- Carries a drone's electronics as one unit that is plugged in below the open belly, then lifted into place. 60 a year.
- Datum: centreline, and the front bulkhead's rear face; y runs aft, in mm.
- Room: longerons' inner faces at x ±52, rear bulkhead at y 310. It goes up through an opening 104 wide, from y 1 to 309.
- It is screwed from below to six M3 lugs: x ±45.5, y 8, 152 and 296.
- On top: power board, four M3 at x ±42, y 18 and 112; autopilot on foam, 44 × 82, centred at y 160.
- Below: radio and computer, each with two M3 at x ±28, at y 225 and 277.
- Leads with small plugs pass between top and underside near the autopilot, on both sides.
- Load: 0.4 kg at 3 g, so 12 N.

Everything here sits on one plane, so a flat plate does the job. I take 2 mm phenolic laminate, routed in one go: stiff enough for 12 N over six screws, and it insulates under the power board.

The plate is 100 × 302 mm with 3 mm corners. That leaves 2 mm on each side in the belly opening, and 2 and 4 mm at its ends, so the tray can be lifted in by hand with its leads on.

All screw holes are 3.4 mm for M3, which takes up small errors between the six lugs.

Two slots, 14 × 30 mm, stand beside the autopilot at x ±35, y 182. They are long enough to pass plugs and leave 8 mm of plate to the edge.

Windows under the board (66 × 76) and over the two boxes (40 × 30 each) take out about a quarter of the plate. Strips 17 mm wide remain beside the largest one.

The part in CadQuery (millimetres):

```python
"""Avionics tray. Here y = 0 lies 27 mm aft of the front bulkhead's rear face, and the underside is on z = 0."""

import cadquery as cq

PLATE = 2
TRAY_HALF = 50
AVIONICS_TRAY_Y = (-24, 278)
TRAY_LUG_X = 45.5
TRAY_LUG_YS = (-19, 125, 269)
TRAY_SLOT = (30, 14)
TRAY_SLOT_AT = (35, 155)
BOARD_Y = 38
BOARD_HOLES = (84, 94)
RADIO_Y = 198
COMPUTER_Y = 250
BOX_HOLES = 56


def corners(width, length):
    return [(x * width / 2, y * length / 2) for y in (-1, 1) for x in (-1, 1)]


def rounded_plate(width, length, radius, y):
    return (
        cq.Workplane("XY", origin=(0, y, 0))
        .rect(width, length)
        .extrude(PLATE)
        .edges("|Z")
        .fillet(radius)
    )


M3_CLEAR = 3.4
TRAY_LUGS = [(side * TRAY_LUG_X, y) for y in TRAY_LUG_YS for side in (1, -1)]
BOARD_SCREWS = [(x, BOARD_Y + y) for x, y in corners(*BOARD_HOLES)]
BOX_SCREWS = [(side * BOX_HOLES / 2, y) for y in (RADIO_Y, COMPUTER_Y) for side in (-1, 1)]

screw_holes = (
    cq.Workplane("XY")
    .pushPoints(BOARD_SCREWS + BOX_SCREWS + TRAY_LUGS)
    .circle(M3_CLEAR / 2)
    .extrude(PLATE)
)
slots = (
    cq.Workplane("XY")
    .pushPoints([TRAY_SLOT_AT, (-TRAY_SLOT_AT[0], TRAY_SLOT_AT[1])])
    .slot2D(*TRAY_SLOT, angle=90)
    .extrude(PLATE)
)

tray = (
    rounded_plate(2 * TRAY_HALF, AVIONICS_TRAY_Y[1] - AVIONICS_TRAY_Y[0], 3, sum(AVIONICS_TRAY_Y) / 2)
    .cut(screw_holes)
    .cut(rounded_plate(66, 76, 8, BOARD_Y))
    .cut(rounded_plate(40, 30, 8, RADIO_Y))
    .cut(rounded_plate(40, 30, 8, COMPUTER_Y))
    .cut(slots)
)

result = tray
```
